Two hand-turned catches hold the front edge of an equipment hatch on a survey drone, and this is one of them; 600 are needed a year. Each turns on an M3 button-head screw (head 5.7 mm across, 1.65 mm high) in a lock nut fixed under the skin, with a rubber washer 7 mm across and 1 mm thick under the head for drag. The hatch's edge runs 11 mm from the screw's axis, flush with the skin; the catch must press on the hatch when closed, clear it completely after a quarter turn, stay put in vibration against about 4 N of lift, and leave nothing sharp in the airflow or under a gloved finger.

A quarter turn must free the hatch, so the shape is a long bar on a small round base. The bar reaches 24 mm from the screw and so covers 13 mm of the hatch. The base has a 10 mm radius and the bar is 10 mm wide, so sideways the catch stays 1 mm clear of the edge. The bar's short end, 12 mm beyond the screw, gives the finger a second place to push.

The catch is 5 mm high. A 7.5 mm counterbore leaves a 2.5 mm floor for the rubber washer. With the washer squeezed by 0.2 mm, the screw's head ends just below the top. The upper edges are rounded by 1 mm.

With 4 N at the tip, the section through the screw hole sees roughly 6 MPa. Sintered PA12 bears that, and it makes base, bar and counterbore in one piece without a mould.

The part in CadQuery (millimetres):

```python
"""Latch."""

import cadquery as cq

CLEAR = {2: 2.4, 3: 3.4, 4: 4.5, 5: 5.5}  # clearance holes, ISO 273 medium
LATCH_D, LATCH_BAR, LATCH_REACH, LATCH_HIGH, LATCH_FLOOR = 20, 10, 24, 5, 2.5

bar = (
    cq.Workplane("XY")
    .center(0, (LATCH_D / 2 + 2 - LATCH_REACH) / 2)
    .slot2D(LATCH_D / 2 + 2 + LATCH_REACH, LATCH_BAR, 90)
    .extrude(LATCH_HIGH)
)

latch = (
    cq.Workplane("XZ")
    .polyline([(0, 0), (LATCH_D / 2, 0), (LATCH_D / 2 - 1.5, LATCH_FLOOR), (0, LATCH_FLOOR)])
    .close()
    .revolve(360, (0, 0, 0), (0, 1, 0))
    .union(bar)
    .faces(">Z")
    .edges()
    .fillet(1)
    .faces(">Z")
    .workplane(origin=(0, 0, LATCH_HIGH))
    .cboreHole(CLEAR[3], 7.5, LATCH_HIGH - LATCH_FLOOR)
)

result = latch
```
